An electrician sets a transformer's supply voltage by pushing flat links into a row of contacts, and this is one of those contacts. The link's leg is 6 mm wide and 1 mm thick. It comes down through a slot in a plastic roof 18 mm above the contact's mounting strip, and its tip stops 12 mm above that strip. The contact is fixed by a 2 mm rivet with a head 3.5 mm across, in line with the leg. The chamber around it is 9 mm square. It carries 0.79 A continuously for years between changes, in slightly oily air at 40 °C. Four per unit, 80,000 a year.

Years of steady contact at a small current call for spring pressure that lasts, so the part is formed from 0.8 mm phosphor bronze and tinned. It is 6 mm wide, the same as the leg.

Two leaves rise from the foot and lean inward by 16.5° to a throat about 14.5 mm above the strip, where they leave a free gap of about 0.15 mm. The leg's tip passes this throat by 2.5 mm, so the leaves press on its flat faces and not on its rounded end. Leaves formed at 14.5° would stand 1 mm apart, just the leg's thickness, and would not press on it at all. With the further 2°, the leg pushes each leaf out by 0.42 mm, at about 23 N/mm. Each should press with about 10 N, to be tested.

Above the throat the lips flare at 33° to a mouth of about 2.6 mm (35° and 3.6 mm once a leg is in), which catches a leg that enters off centre. The foot is flat for 3.8 mm between its bends, enough for the 3.5 mm rivet head. The leaves bulge to 8.6 mm at the bottom, inside the 9 mm chamber, and leave room between them for an anvil bar, pushed in from the side, that backs the rivet. Bend radii are two thicknesses.

The part in OpenSCAD (millimetres):

```openscad
// Jumper contact. The leaves close on a jumper's leg, with about 10 N each.
// Drawn as formed, with no leg in: each leaf leans 2 degrees further inward than it sits on the leg.

$fn = 96;

RIVET_HOLE = 2.1;
SPRING_T = 0.8;
SPRING_R = 1.6;
CONTACT_W = 6;
FLARE = 35;
CONTACT_FOOT = 1.9;
CONTACT_LEAN = 14.5;
CONTACT_PRELOAD = 2;  // degrees that each leaf is bent further than it sits
CONTACT_LIP = 1.5;
JUMPER_T = 1;

OUTSIDE_R = SPRING_R + SPRING_T;
CONTACT_LEG = (CONTACT_FOOT + SPRING_R * cos(CONTACT_LEAN)
    - OUTSIDE_R * (1 - cos(CONTACT_LEAN)) - JUMPER_T / 2) / sin(CONTACT_LEAN);

// Each step is a flat's length, then the bend's angle and inside radius.
CONTACT_PATH = [
    [CONTACT_FOOT, 90 + CONTACT_LEAN + CONTACT_PRELOAD, SPRING_R],
    [CONTACT_LEG, -CONTACT_LEAN - FLARE, SPRING_R],
    [CONTACT_LIP, 0, 0]
];

eps = 0.01;

// Points along a flat and the bend that follows it.
function flat_and_bend(at, way, flat, turn, radius) =
    let (
        end = at + flat * [cos(way), sin(way)],
        r = sign(turn) * radius,
        centre = end + r * [-sin(way), cos(way)],
        steps = ceil($fn * abs(turn) / 360)
    )
    turn == 0 ? [end] :
    [for (i = [0:steps])
        let (a = way + turn * i / steps)
        centre + r * [sin(a), -cos(a)]];

// One skin of the strip, at a depth below its upper skin.
function skin(path, thickness, depth, at, way = 0, i = 0) =
    i == len(path) ? [] :
    let (
        turn = path[i][1],
        radius = path[i][2] + (turn < 0 ? thickness - depth : depth),
        points = flat_and_bend(at, way, path[i][0], turn, radius)
    )
    concat(points, skin(path, thickness, depth, points[len(points) - 1], way + turn, i + 1));

// A strip that lies on the x axis and follows a path of flats and bends.
module bent(path, thickness) {
    upper = concat([[0, thickness]], skin(path, thickness, 0, [0, thickness]));
    lower = concat([[0, 0]], skin(path, thickness, thickness, [0, 0]));
    polygon(concat(lower, [for (i = [len(upper) - 1:-1:0]) upper[i]]));
}

module clip(path, width) {
    difference() {
        rotate([90, 0, 0])
            linear_extrude(width, center = true)
                for (side = [0, 1])
                    mirror([side, 0])
                        bent(path, SPRING_T);
        translate([0, 0, -eps])
            cylinder(d = RIVET_HOLE, h = SPRING_T + 2 * eps);
    }
}

clip(CONTACT_PATH, CONTACT_W);
```
